The part wanted here carries a removable reel of strip and lets it idle on a driven spindle. Measure along the spindle from the front face of its bearing block.

The spindle is 16 mm in diameter from 9 to 104 mm, where a washer 24 mm across closes it. Two bronze bushes, 16 × 22 × 16 mm, are available. The reel has a 30.3 mm bore and is 34 mm wide; its rear face belongs at 37 mm. A clamping collar 23 mm wide, with a 30.1 mm bore, follows it. A 6 mm pin, 22 mm from the axis, must turn the reel with the hub and reach 5 mm into it. Two nylon-tipped plungers press from behind at 10 mm, 23 mm from the axis, and brake with 0.45 N m. A full reel weighs 10 kg. We need 48 a year.

With 10 kg hanging on it, the hub should carry the reel between its bearings and not beyond them. I make it 93.9 mm long, nearly the whole free spindle, with a bush pressed into each end of a 22 mm bore. The reel's middle, at 54 mm, then lies between the two bushes. The washer is drawn 0.1 mm off the hub's front end; the plungers push the hub forward over that gap, so in use its front bush runs against the washer.

The hub is turned from aluminium 6061. A 60 mm flange, 27 mm thick, does two jobs: its front face sets the reel at 37 mm, and its back face is the track for the brake plungers. Ahead of it the sleeve is 30 mm across, with a 4 mm wall, and has room for reel and collar.

The pin's hole is 13 mm deep. The drag loads the pin with 0.45 N m / 22 mm = 20 N, so one pin is enough.

CAD program (CadQuery, mm):

```python
"""Reel hub, standing on its back face.

z runs forward along the spindle from that face, which lies 10 mm ahead of the bearing block's front face.
SPINDLE_YS, REEL_Y and HUB_Y count from 21 mm behind the block's front face.
"""

import cadquery as cq

SPINDLE_D = 16
SPINDLE_YS = (-16, 30, 125)
REEL_Y = 58
REEL_BORE, HUB_Y = 30, 31  # REEL_BORE is nominal, the sleeve's diameter; the reel itself is bored 30.3
REEL_HUB = [(60, REEL_Y - HUB_Y), (REEL_BORE, SPINDLE_YS[2] - REEL_Y - 0.1)]
HUB_BUSH = (SPINDLE_D, 22, 16)  # bore, outside, width
DRIVE_PIN = (6, 16, 22)  # diameter, length, radius from the spindle

(flange_d, flange_length), (sleeve_d, sleeve_length) = REEL_HUB

result = (
    cq.Workplane("XY")
    .circle(flange_d / 2)
    .extrude(flange_length)
    .faces(">Z")
    .workplane()
    .circle(sleeve_d / 2)
    .extrude(sleeve_length)
    .faces(">Z")
    .workplane()
    .hole(HUB_BUSH[1])
    .copyWorkplane(cq.Workplane("XY", origin=(0, 0, flange_length)))
    .pushPoints([(DRIVE_PIN[2], 0)])
    .hole(DRIVE_PIN[0], DRIVE_PIN[1] - 3)
)
```
